A servo motor is sent out by parcel with its encoder socket bare, and this part protects the six fine contacts until the cable is plugged in. The socket's shroud measures 13.4 × 9.8 mm outside, with 1.1 mm corner radii, and stands 3.8 mm high on a flat plinth of 16 × 12.6 mm. The contacts end 0.6 mm below the shroud's rim. The part must stay on through handling, keep dust out, and come off with the fingers without scratching anything. There is room for 10 mm above the plinth, and the yearly need is 20,000.

It is used once, so it should be a single moulding that holds by its own stretch. Soft TPE does that, and it also comes off the mould's core without a slide.

The inside is 13.0 × 9.4 mm, 0.2 mm smaller than the shroud on each side, so the wall grips all round and closes the gap to dust. The walls are 0.85 mm thick. That makes the cap 14.7 × 11.1 mm outside, and once stretched over the shroud its rim lands on the plinth with about 0.4 mm to spare.

Inside, the side walls are 4.1 mm high, 0.3 mm more than the shroud, so the rim reaches the plinth before the roof touches the shroud. The contacts lie lower still and carry no load if the cap is pressed. A peaked roof brings the whole cap to 7 mm, and its lower edge is rounded by 0.6 mm.

CAD program (build123d, mm):

```python
"""Encoder cap."""

from build123d import *

EDGE = 0.3  # corner radius of the ridge; also taken off the inside's corner radius and peak
SHELL_R = 1.1
SIGNAL_SHELL = (13.4, 9.8)
CAP_WALL, CAP_GRIP, CAP_EDGE_R = 0.85, 0.2, 0.6  # the grip is a side
SIGNAL_CAP_H, SIGNAL_CAP_PEAK = 4.6, 2.4
CAP_RIDGE = (1, 0.8)


def grown(size, by):
    return size[0] + 2 * by, size[1] + 2 * by


def cap_form(size, radius, height, peak):
    """A box with round corners under a peaked roof."""
    with BuildPart() as form:
        with BuildSketch():
            RectangleRounded(*size, radius)
        extrude(amount=height)
        with BuildSketch(Plane.XY.offset(height)):
            RectangleRounded(*size, radius)
        with BuildSketch(Plane.XY.offset(height + peak)):
            RectangleRounded(*CAP_RIDGE, EDGE)
        loft(ruled=True)
    return form.part


shell = SIGNAL_SHELL
height = SIGNAL_CAP_H
peak = SIGNAL_CAP_PEAK

inside, eave = grown(shell, -CAP_GRIP), height - CAP_WALL + 0.35
with BuildPart() as cap_:
    add(cap_form(grown(inside, CAP_WALL), SHELL_R + CAP_WALL - CAP_GRIP - 0.25, height, peak))
    fillet(cap_.edges().filter_by_position(Axis.Z, height - 0.01, height + 0.01), CAP_EDGE_R)
    add(cap_form(inside, SHELL_R - EDGE, eave, peak - EDGE), mode=Mode.SUBTRACT)

result = cap_.part
```
